This housing holds the gripper arm's worm drive at the front of a deck rail. Origin: shoulder axis at mid-width; x aft, y right, z up.

- Shaft: 12 mm along y, bushes 12 × 16 × 8, seals 12 × 18 × 4. Arm lugs turn beyond y ±20.
- Right-hand cover: 4 mm thick, spigot 35, flush at y 19, ends at x 28.8; M3 at (−19.5, 11), (24, −14), (24, 6).
- Wheel: 33.4 across, hub ±6.9.
- Worm: 16.5 across, at z 22; front bush 10 across, ahead of x −14; bearing 28 × 8 at x 88 to 96; then the motor tube, M30 × 1, shoulder at x 103.
- Rail: end at x 105, slot 18 wide, z −19 to −1; M5 at x 118 left, 132 right, z −11.
- Camera mount: on z 34, x 42 to 85; M4 at x 80.8, y ±15. Its brace: left side, M3 at x 50.5, z −1 and 13.

Worm thrust 1 kN, either way. Depth 5 m. Twelve a year.

Two crossing bores must keep their distance, so one block of 6061 holds them both, milled and hard anodised. It is 38 mm wide, 1 mm clear of each lug.

The wheel's chamber is a 35 mm bore from the right, down to y −7. The left bush and seal sit in the wall behind it, and the cover brings the other pair. The shaft goes in with its wheel already on.

The worm's bore is cut from the rear in steps: thread, bearing seat, then 17.5 mm for the worm, ending in the front bush's seat. The bearing is caught between a step and the motor tube, so it takes the 1 kN both ways. Recesses round both openings hold O-rings.

A tongue 17.9 mm wide and 36 mm long fills the rail's slot and takes the two M5 screws from opposite sides. A 52 × 24 mm pocket in the underside saves weight. It leaves 6 mm under the worm's bore, but only 1.4 mm at the corner of the bearing's seat.

CAD program (CadQuery, mm):

```python
"""Shoulder housing."""

import math
import cadquery as cq

X, Y, Z = (1, 0, 0), (0, 1, 0), (0, 0, 1)
COARSE = {2.5: 0.45, 3: 0.5, 4: 0.7, 5: 0.8, 6: 1}  # ISO 261 pitches
LEAD_IN = 0.5
PRESS = 0.02
THIN_O_DEEP = 0.75
THIN_O_WIDE = 1.4
TOWER_X = (20, 53)
POST_TOP = 117
RAIL_X = (-192, TOWER_X[0])
RAIL_Z = (88, POST_TOP)
RAIL_NOSE_Z = 110
RAIL_SLOT, RAIL_ROOF = 18, 106
TONGUE_SCREWS = [(-179, -1, 96), (-165, 1, 96)]  # x, side, z
SHOULDER_X = -297
SHOULDER_Z = 107
SHOULDER_WORM = dict(module=1.25, teeth=24, worm_d=14, face=10, long=17)
HOUSING_W, HOUSING_NOSE, HOUSING_BOTTOM, HOUSING_TOP = 38, -24, -21, 34
HOUSING_HUMP, HOUSING_END = (86, 39.5), 103
COVER_T, COVER_END, COVER_SPIGOT = 4, 29, 35
COVER_SCREWS = [(-19.5, 11), (24, -14), (24, 6)]
MOTOR_TUBE_X = (96, 179)
PAN_BOX_SCREWS = [(-216.2, y) for y in (-15, 15)]
BRACE_SCREWS = [(-246.5, 106), (-246.5, 120), (-250.5, 157.5)]


def sink(points, way, *corners):
    """A round hollow at each point of a face that looks along way (an axis direction); its corners are (diameter, depth)."""
    outline = [(0, 0)] + [(d / 2, -depth) for d, depth in corners]
    tool = cq.Workplane("XZ").polyline(outline).close().revolve(360, (0, 0), (0, 1)).val()
    x_dir = way[1:] + way[:1]
    return cq.Workplane().newObject([tool.moved(cq.Plane(point, x_dir, way).location) for point in points])


def drill_point(d, depth):
    return (d, depth), (0, depth + d / 2 / math.tan(math.radians(70)))


def drill(points, way, d, depth):
    """Plain blind holes."""
    return sink(points, way, (d, 0), *drill_point(d, depth))


def tap(points, way, d, depth):
    """Coarse threads, drilled two pitches deeper."""
    core = d - COARSE[d]
    return sink(points, way, (d, 0), (d, depth), (core, depth), *drill_point(core, depth + 2 * COARSE[d]))


def bore(point, way, *steps, lead=LEAD_IN):
    """A stepped bore, each step (diameter, depth), with a lead-in at its mouth."""
    d, top = steps[0][0], lead
    corners = [(d + 2 * lead, 0)] if lead else []
    for d, depth in steps:
        corners += [(d, top), (d, depth)]
        top = depth
    return sink([point], way, *corners, (0, top))


def thin_recess(d):
    return d + 2 * THIN_O_WIDE, THIN_O_DEEP


def centres(gear):
    return (gear["module"] * gear["teeth"] + gear["worm_d"]) / 2


WORM_BOX_BORES = (28 - PRESS, 24 - PRESS)  # bearings 6001 and 6901
SHOULDER_CENTRES = centres(SHOULDER_WORM)
THRUST_X = MOTOR_TUBE_X[0] - 8  # bearing 6001 takes the worm's thrust both ways: between collar and circlip, and between housing and motor tube
NOSE_OUTLINE = [(-14, HOUSING_TOP), (HOUSING_NOSE, 24), (HOUSING_NOSE, -10), (-13, HOUSING_BOTTOM)]

half, rail_x, cover_y = HOUSING_W / 2, RAIL_X[0] - SHOULDER_X, HOUSING_W / 2 - COVER_T

housing = (
    cq.Workplane("XZ")
    .polyline([
        *NOSE_OUTLINE,
        (rail_x, HOUSING_BOTTOM),
        (rail_x, RAIL_NOSE_Z - SHOULDER_Z),
        (HOUSING_END, RAIL_NOSE_Z - SHOULDER_Z),
        (HOUSING_END, HOUSING_HUMP[1]),
        HOUSING_HUMP,
        (HOUSING_HUMP[0], HOUSING_TOP),
    ])
    .close()
    .extrude(half, both=True)
)

# the tongue that lies in the rail
tongue = cq.Workplane("XY", origin=(rail_x, 0, RAIL_Z[0] - SHOULDER_Z)).box(
    36, RAIL_SLOT - 0.1, RAIL_ROOF - RAIL_Z[0], centered=(False, True, False)
)
housing = housing.union(tongue)

# bed of the cover
bed = cq.Workplane("XY", origin=(COVER_END - 100, cover_y, 0)).box(
    100, COVER_T, 100, centered=(False, False, True)
)
housing = housing.cut(bed)

# lightening pocket
pocket = (
    cq.Workplane("XY", origin=(61, 0, HOUSING_BOTTOM))
    .rect(52, 24)
    .extrude(28)
    .edges("|Z")
    .fillet(7)
)
housing = housing.cut(pocket)

housing = (
    housing
    .cut(bore((0, cover_y, 0), Y, thin_recess(COVER_SPIGOT), (COVER_SPIGOT, cover_y + 7), lead=0))
    .cut(bore((0, -half, 0), (0, -1, 0), (18, 4), (16, half - 7)))
    .cut(bore(
        (HOUSING_END, 0, SHOULDER_CENTRES), X,
        thin_recess(30),
        (30, HOUSING_END - MOTOR_TUBE_X[0]),
        (WORM_BOX_BORES[0], HOUSING_END - THRUST_X),
        (17.5, HOUSING_END + 14),
        lead=0,
    ))
    .cut(drill([(-14, 0, SHOULDER_CENTRES)], X, 10, 5))
    .cut(tap([(x, cover_y, z) for x, z in COVER_SCREWS], Y, 3, 5))
    .cut(tap([(x - SHOULDER_X, y, HOUSING_TOP) for x, y in PAN_BOX_SCREWS], Z, 4, 9))
    .cut(tap([(x - SHOULDER_X, -half, z - SHOULDER_Z) for x, z in BRACE_SCREWS[:2]], (0, -1, 0), 3, 6))
)
for x, side, z in TONGUE_SCREWS:
    housing = housing.cut(
        tap([(x - SHOULDER_X, side * (RAIL_SLOT - 0.1) / 2, z - SHOULDER_Z)], (0, side, 0), 5, 9.5)
    )

result = housing
```
